A shaft collar locks on a plain shaft and gives machine parts a shoulder to sit against. This part is its body. Positions are from the body's centre, on the shaft's axis.

- Shaft: 31.75 mm at most; a shaft of that size must slide through with 0.025 to 0.075 mm of play.
- Locking screw: 3/8-16 UNC, headless, 9.53 mm long, square to the shaft's axis and aimed at it. When tight, it reaches from 15.65 to 25.18 mm. From 17.8 to 24.2 mm it is full thread, which must all be engaged.
- The tight screw may stand at most 1 mm above the outside.
- The screw pushes outward with 17.3 kN; the shaft bears on the opposite side.
- Either side takes 3 kN of thrust on a flat at least 7 mm wide around the shaft.
- Room: 60 mm diameter, 20 mm long. Mass: 190 g at most.
- Indoor use, sometimes damp; the grip must stay free of oil.
- 50,000 a year, cheap, from a turned-parts shop that will buy no dies.

The screw's outer end sets the rim. At 50.8 mm diameter the rim lies at 25.4 mm, so the tight screw ends level with it and all its full thread is inside the 9.5 mm wall. The flat shoulder is then 8.1 mm wide, after chamfers of 0.8 mm at the bore and 0.6 mm at the rim.

The screw's push bends the ring at the hole, so I put the hole at mid-width and make the ring 17.46 mm wide. That leaves 4.0 mm of steel on each side of the thread. The hole goes through one wall only, which leaves the opposite side whole to bear on the shaft. An 11 mm countersink leads the screw in.

I turn it from cold drawn S355 tube, which wastes less than bar, then drill and tap. The 31.80 mm bore is finished last, to clear the tapping burr. Zinc plating keeps rust off without oil.

The part in build123d (millimetres):

```python
"""Ring."""

from build123d import *

INCH = 25.4
SHAFT_D = 1.25 * INCH  # cold finished shafting, ASTM A108
BORE_PLAY = 0.05  # slip fit, 0.001 to 0.003 in over the shaft
BORE_D = SHAFT_D + BORE_PLAY
RING_D = 2 * INCH
RING_W = 11 / 16 * INCH
RIM_CHAMFER = 0.6
BORE_CHAMFER = 0.8
COUNTERSINK_D = 11
COUNTERSINK_ANGLE = 90
THREAD_D = 3 / 8 * INCH

with BuildPart() as ring:
    with BuildSketch():
        Circle(RING_D / 2)
    extrude(amount=RING_W / 2, both=True)
    # The back is chamfered like the front
    chamfer(ring.edges().filter_by(GeomType.CIRCLE), RIM_CHAMFER)
    Hole(BORE_D / 2)
    chamfer(ring.edges(Select.LAST).filter_by(GeomType.CIRCLE), BORE_CHAMFER)
    # Tapped hole at mid-width; it runs through one wall into the bore
    with Locations(Plane.YZ.offset(RING_D / 2)):
        CounterSinkHole(THREAD_D / 2, COUNTERSINK_D / 2, RING_D / 2, COUNTERSINK_ANGLE)

result = ring.part
```
